A balancer rocks on two flanged pins, and the outer pin must not turn in its ear if its screws work loose. The pin's flange is 130 mm across and stands 10 proud of the ear's flat face. From the pin's axis, a round-ended notch 29 wide runs in from the rim to 39.5 mm, its centreline 10 below the axis. The ear has M8 threads on that line at 56 and 124 mm. Friction can twist the pin with about 57 N m. An identical piece sits lower on the same face, on two M8 threads 68 apart, and touches nothing. The place is open to spatter and is seen. With two on each robot, 3,000 are needed a year.

A flat bar lying in the notch does the job. It is 28 wide, which leaves 0.5 mm on each side, and its ends are full rounds to suit the notch. At 100 long it reaches from 40 to 140 mm from the pin's axis, so it stops 0.5 short of the notch's floor and leaves 16 mm beyond each screw's centre. The two 9 mm holes are 68 apart.

The twist puts 57 / 0.06 = 950 N on the plate's edge, about 12 MPa over 10 mm of its 8 mm thickness, so S235 is ample. At 8 mm it also stays below the flange's face.

It is laser-cut, tumbled because hands meet its edges, and painted against rust. It is the same either way round, so it cannot be fitted wrongly.

CAD program (FreeCAD, mm):

```python
"""Keeper plate. The origin is the middle of the face that lies on the ear; in the notch it is 90 mm out from the pin's axis and 10 below it."""

import FreeCAD as App
import Part
from FreeCAD import Vector

KEEPER_SIZE = (100, 28, 8)
KEEPER_SCREWS = ((-34, 0), (34, 0))


def cut_holes(shape, spots, d, depth=25):
    """Laser-cut holes through the sheet."""
    holes = [Part.makeCylinder(d / 2, 2 * depth, Vector(x, y, -depth)) for x, y in spots]
    return shape.cut(holes)


def make_keeper_plate():
    length, width, t = KEEPER_SIZE
    r = width / 2
    x = length / 2 - r
    outline = Part.Wire([
        Part.LineSegment(Vector(-x, -r, 0), Vector(x, -r, 0)).toShape(),
        Part.Arc(Vector(x, -r, 0), Vector(x + r, 0, 0), Vector(x, r, 0)).toShape(),
        Part.LineSegment(Vector(x, r, 0), Vector(-x, r, 0)).toShape(),
        Part.Arc(Vector(-x, r, 0), Vector(-x - r, 0, 0), Vector(-x, -r, 0)).toShape(),
    ])
    plate = Part.Face(outline).extrude(Vector(0, 0, t))
    return cut_holes(plate, KEEPER_SCREWS, 9)


result = make_keeper_plate()
Part.show(result)
```
